This link joins shoulder and forearm on the right arm of a toy boxing robot. The arm hangs 25° outward and is flung a further 75° by spin. Datum: the shoulder pivot, with "down" along the hanging arm.

- Pivot: 6.1 mm, running fore and aft, in a 6.2 mm wide slot of a barrel 24 mm across.
- Stop block in that slot: radii 5 to 9.2, spanning 64°, centred on the level line toward the torso. It must end the swing both ways.
- Forearm: its axis starts 29.6 mm down and 7.1 mm toward the torso, and bends forward 46.5°. Its socket is 14.4 mm wide and 15.2 mm deep. A 4.4 mm peg crosses it 13 mm along; the next boss starts at 22 mm.
- Load: 20 N across the fist, 76 mm along the forearm, parallel to the pivot.

Yearly need: 100,000. The joint sees thousands of swings.

The slot limits the eye to 5.9 mm thick, so the neck below it decides the strength. The fist hangs about 70 mm below that neck: 20 N x 70 mm over a section 14 mm wide gives 1,400 / 81 = 17 MPa before local peaks. Recesses in the eye's faces raise it further, so a pull test must confirm that ABS holds. To keep the peaks low, the eye joins the link over its full width with 6 mm blends, and the curved saddles that clear the barrel have 1 mm fillets and a 1.9 mm wall.

A curved slot in the eye takes the stop block. It spans 139°, the block's 64° plus 75° of swing. The bore is 6.3 mm for a free hinge.

Below, the link leans toward the torso and bends forward into a tongue 14.2 mm wide, which ends at 21 mm. A hole takes the forearm's peg. The link is injection moulded in ABS, open at the back with 1.6 mm walls and a 1.3 mm rib down the middle.

CAD program (build123d, mm):

```python
"""Right link."""

import math
from build123d import *

WALL = 1.6
DRAFT = 0.8
BOSS = 4.6
BARREL_R = 12
SLOT_HALF = 3.1
PIVOT_D = 6
STOP_R, STOP_HALF = (5, 9.2), 32  # radii and half angle of the block that ends the swing
SWING, ARM_SPLAY, ELBOW_BEND, ELBOW_DROP, ELBOW_INSET = 75, 25, 46.5, 29.6, 7.1
LINK_HALF, LINK_DEPTH, LINK_EDGE, LINK_END, LINK_PEG = 7.1, 7.5, 1.2, 21, 13
SADDLE_R, SADDLE_FILLET, SADDLE_WALL, NECK_FILLET, LINK_RIB, NECK_SPAN = 13, 1, 1.9, 6, 1.3, 22  # the blends, wall and ribs that carry a blow into the eye


def sin(angle):
    return math.sin(math.radians(angle))


def cos(angle):
    return math.cos(math.radians(angle))


def tan(angle):
    return math.tan(math.radians(angle))


SLOPE = tan(DRAFT)
SIDES = (1, -1)  # the robot's left and right


def facets(corners, side=0):
    """A convex block through its corners: on one side (1 or -1), or across the middle (0)."""
    with BuildPart() as block:
        ConvexPolyhedron([(s * x, y, z) for x, y, z in corners for s in ((side,) if side else SIDES)])
    return block.part.solid()


def brick(x0, x1, y0, y1, z0, z1):
    return Solid.make_box(abs(x1 - x0), abs(y1 - y0), abs(z1 - z0), Plane((min(x0, x1), min(y0, y1), min(z0, z1))))


def rod(d, start, end, draft=0.0):
    """A round from start, where it has the diameter d, to end; with draft it narrows on the way."""
    way = Vector(end) - Vector(start)
    plane = Plane(start, z_dir=way)
    return Solid.make_cone(d / 2, d / 2 - way.length * tan(draft), way.length, plane) if draft else Solid.make_cylinder(d / 2, way.length, plane)


def peg_z(d, at, z0, z1, draft=0.0):
    return rod(d, (*at, z0), (*at, z1), draft)


def peg_y(d, at, y0, y1, draft=0.0):
    return rod(d, (at[0], y0, at[1]), (at[0], y1, at[1]), draft)


def prism(plane, outline, depth, draft=0.0, grow=0.0):
    """An outline, grown or shrunk all round, extruded from its plane."""
    with BuildPart() as block:
        with BuildSketch(plane):
            Polygon(*outline, align=None)
            if grow:
                offset(amount=grow, kind=Kind.INTERSECTION)
        extrude(amount=abs(depth), dir=plane.z_dir * math.copysign(1, depth), taper=draft)
    return block.part


def sector(radii, angles, z0, z1, draft=0.0):
    """A part of a ring about z; with draft it narrows from z0 to z1."""
    with BuildPart() as body:
        with BuildSketch(Plane.XY.offset(z0)):
            with BuildLine():
                outer, inner = (CenterArc((0, 0), radius, angles[0], angles[1] - angles[0]) for radius in radii[::-1])
                for end in (0, 1):
                    Line(inner @ end, outer @ end)
            make_face()
        extrude(amount=abs(z1 - z0), dir=(0, 0, math.copysign(1, z1 - z0)), taper=draft)
    return body.part


LINK_KNEE = ELBOW_DROP - LINK_DEPTH * tan(ELBOW_BEND / 2)
LINK_LEAN = math.degrees(math.atan(ELBOW_INSET / LINK_KNEE))


def link_block(rows, width, side, widen=-SLOPE):
    """A block of the link through rows of (drop, y, bevel), drafted from y = 0."""
    return facets([(-ELBOW_INSET * min(drop / LINK_KNEE, 1) + way * (width + widen * abs(y) - bevel), y, -drop) for drop, y, bevel in rows for way in SIDES], side)


def along_forearm(length, up):
    """Drop and y of a point on the link's bent end."""
    return ELBOW_DROP + length * cos(ELBOW_BEND) - up * sin(ELBOW_BEND), -length * sin(ELBOW_BEND) - up * cos(ELBOW_BEND)


def link_pocket(side):
    front, half_width = WALL - LINK_DEPTH, LINK_HALF - WALL - 0.3
    end, y = along_forearm(LINK_END + 3, LINK_DEPTH - WALL)
    knee = LINK_KNEE + WALL * tan(ELBOW_BEND / 2)
    upper = link_block([(drop, y, (9 - y) * SLOPE) for y in (front, 9) for drop in (8, LINK_KNEE)], half_width + 0.35, side, 0)
    lower = link_block([(drop, y, (9 - y) * SLOPE) for drop, y in ((LINK_KNEE, front), (knee, front), (end, y), (end + 10, y), (end + 10, 9), (LINK_KNEE, 9))], half_width + 0.35, side, 0)
    rib = link_block([(drop, y, (y - front) * SLOPE) for drop, y in ((8, front), (8, LINK_DEPTH - 1), (SADDLE_R + 3, LINK_DEPTH - 1), (LINK_KNEE, 0), (LINK_KNEE, front))], LINK_RIB / 2 + 0.1, side, 0)
    return upper + lower - rib - peg_y(2 * (SADDLE_R + SADDLE_WALL), (0, 0), 9, front, -0.55)


def link_saddle():
    """The room for one half of the shoulder's barrel, blended into the face of the eye."""
    with BuildPart() as room:
        add(peg_z(2 * SADDLE_R, (0, 0), SLOT_HALF - 0.15, 9, -DRAFT))
        fillet(room.edges().sort_by(Axis.Z)[0], SADDLE_FILLET)
    return room.part


side = -1

deep, edge = LINK_DEPTH, LINK_EDGE
heel = 2 * ELBOW_DROP - LINK_KNEE
section = ((-deep, edge), (edge - deep, 0), (0, 0), (deep, 0))
lean = side * LINK_LEAN
with BuildPart() as link:
    add(link_block([(drop, y, bevel) for drop in (7, LINK_KNEE) for y, bevel in section], LINK_HALF, side))
    crossing = ELBOW_DROP + deep / sin(ELBOW_BEND)
    add(link_block([*((LINK_KNEE, y, bevel) for y, bevel in section), (heel, deep, 0), (crossing, 0, 0), (*along_forearm(LINK_END, deep), edge), (*along_forearm(LINK_END, deep - edge * cos(ELBOW_BEND)), 0), (*along_forearm(LINK_END, -deep), 0)], LINK_HALF, side))
    add([Rot(way * 90, 0, 0) * link_saddle() for way in SIDES], mode=Mode.SUBTRACT)
    seam = [(0.3, 13), (0.3, 14.8), (1.7, 15.4), (1.7, 19), (0.3, 19.6), (0.3, 24)]
    add(Rot(0, lean, 0) * prism(Plane.XZ.offset(deep), [(side * x, -z) for x, z in seam] + [(side * (x - 0.6), -z) for x, z in seam[::-1]], -0.35), mode=Mode.SUBTRACT)
    # The eye with its knurled rim
    thick, rim = SLOT_HALF - 0.15, BARREL_R - 0.45
    with BuildSketch(Plane.XZ) as eye:
        Circle(rim)
        Polygon(*((side * (way * (LINK_HALF - 0.1) - ELBOW_INSET * drop / LINK_KNEE), -drop) for way, drop in ((1, 5), (-1, 5), (-1, 18), (1, 18))[::side]), align=None)
        fillet(eye.vertices().filter_by_position(Axis.Y, -rim, -6), NECK_FILLET)
    extrude(amount=thick, both=True)
    inward = 90 + side * (90 - ARM_SPLAY)
    first, last = sorted((inward + side * STOP_HALF, inward - side * (SWING + STOP_HALF)))
    radii = STOP_R[0] - 0.25, STOP_R[1] + 0.25
    recesses = [(last + 15, 270 - lean - NECK_SPAN), (270 - lean - NECK_SPAN + 14, 270 - lean + NECK_SPAN - 14), (270 - lean + NECK_SPAN, first + 345)]
    cuts = [sector(radii, (first, last), -thick, thick), *(sector((radii[0], rim - 1.4), angles, way * thick, way * 1.6, 2) for angles in recesses for way in SIDES)]
    add([Rot(90, 0, 0) * cut for cut in cuts], mode=Mode.SUBTRACT)
    with BuildSketch(Plane.XZ):
        with PolarLocations(rim, 22, 90 - 110, 220):
            RegularPolygon(0.7, 4)
        Circle(PIVOT_D / 2 + 0.15)
    extrude(amount=thick, both=True, mode=Mode.SUBTRACT)
    add(link_pocket(side), mode=Mode.SUBTRACT)
    drop, y = along_forearm(LINK_PEG, deep - WALL / 2)
    reach = (BOSS + 0.2 + WALL * tan(ELBOW_BEND)) * cos(ELBOW_BEND) / 2
    add(brick(-side * ELBOW_INSET - BOSS / 2 - 0.2, -side * ELBOW_INSET + BOSS / 2 + 0.2, y - 6, y + 6, -drop - reach, -drop + reach), mode=Mode.SUBTRACT)

result = link.part
```
